A servo drives the worm of a rotary table through one pair of spur gears. This is the gear on the motor's shaft. Distances run from the motor's mounting face along its shaft.

- **Shaft:** 19 mm in diameter and 35 mm long, with a 6 x 6 x 25 mm key from 7 to 32 mm.
- **Motor spigot:** stands out 3 mm.
- **Mating gear:** 55 teeth, module 1.5, 20 degrees, on a centre distance of 74.25 mm. It lies from 23 to 37 mm and shifts up to 5 mm towards the motor as the worm is reset. It must stay in full mesh.
- **Assembly:** the pinion is fixed on the shaft first, then enters the gear case with the motor through a 70 mm hole.
- **Duty:** 2,000 rpm; 4 N m steadily, 12 N m at peak, both ways; splashed with gear oil.
- **Output:** 300 a year.

The centre distance fixes the tooth count: 2 x 74.25 / 1.5 - 55 = 44. That makes the pinion 69 mm across the tips, so it passes the 70 mm hole with 0.5 mm all round. One tooth more would make it 70.5 mm, and it wouldn't go in.

The teeth are 20 mm wide, from 17 to 37 mm. The mating gear covers 18 to 37 mm over its whole adjustment, so its full 14 mm always meshes.

At 12 N m the teeth carry 12 / 0.033 = 364 N. Over 14 mm of width, with a form factor of 0.4, that bends them with 364 / (14 x 1.5 x 0.4) = 43 MPa. 42CrMo4 is hobbed, then nitrided against wear.

A 34 mm boss reaches to 5 mm from the motor's face, 2 mm clear of the spigot. The key takes the torque. An M5 set screw in the boss, a quarter turn from the key, stops the pinion creeping along the shaft. The bore goes right through for broaching the keyway.

The part in CadQuery (millimetres):

```python
"""Pinion. z runs along the shaft towards the motor, whose mounting face lies at z = 162."""

from math import acos, cos, pi, radians, sin, tan
import cadquery as cq

WIDTH = 244
SIDE = WIDTH / 2
BACKLASH = 0.04
GEAR_M, PINION_Z, GEAR_Y, GEAR_W, BOSS_R = 1.5, 44, 125, 14, 17
GEAR_END = GEAR_Y + GEAR_W
PINION_RIM = GEAR_Y, GEAR_END + 6  # wide enough for the worm's whole setting
KEY = 6
KEY_HUB = 2.8
SET_Y = 151
CASE_T = 40
MOTOR_Y = SIDE + CASE_T
SHAFT_R = 9.5


def teeth(module, count, z):
    """The outline of an involute wheel with a tooth on +x."""
    pitch_r, angle = module * count / 2, radians(20)
    root, tip, involute = pitch_r - 1.25 * module, pitch_r + module, lambda a: tan(a) - a
    half = pi / 2 / count - BACKLASH / 2 / pitch_r + involute(angle)
    flank = [(r, half - involute(acos(pitch_r * cos(angle) / r))) for r in (root + (tip - root) * k / 4 for k in range(5))]
    outline = cq.Workplane("XY", origin=(0, 0, z)).moveTo(root * cos(flank[0][1]), -root * sin(flank[0][1]))
    for k in range(count):
        at = lambda r, a: (r * cos(a + 2 * pi * k / count), r * sin(a + 2 * pi * k / count))
        rise, fall = [at(r, -a) for r, a in flank], [at(r, a) for r, a in flank[::-1]]
        outline = (
            outline.spline(rise[1:], includeCurrent=True)
            .threePointArc(at(tip, 0), fall[0])
            .spline(fall[1:], includeCurrent=True)
            .threePointArc(at(root, pi / count), at(root, 2 * pi / count - flank[0][1]))
        )
    return outline.close()


rim = teeth(GEAR_M, PINION_Z, PINION_RIM[0]).extrude(PINION_RIM[1] - PINION_RIM[0])
boss = (
    cq.Workplane("XY", origin=(0, 0, PINION_RIM[1]))
    .circle(BOSS_R)
    .extrude(MOTOR_Y - 5 - PINION_RIM[1])
    .faces(">Z")
    .edges()
    .chamfer(1)
)
gear = (
    rim.union(boss)
    .faces(">Z")
    .workplane()
    .hole(2 * SHAFT_R)
    .edges(cq.selectors.RadiusNthSelector(0))
    .chamfer(0.5)
)

keyway = cq.Workplane("XY").box(SHAFT_R + KEY_HUB, KEY, MOTOR_Y, centered=(False, True, False))
set_screw = cq.Workplane("XZ", origin=(0, BOSS_R, SET_Y)).circle(2.5).extrude(BOSS_R - 5)

result = gear.cut(keyway).cut(set_screw)
```
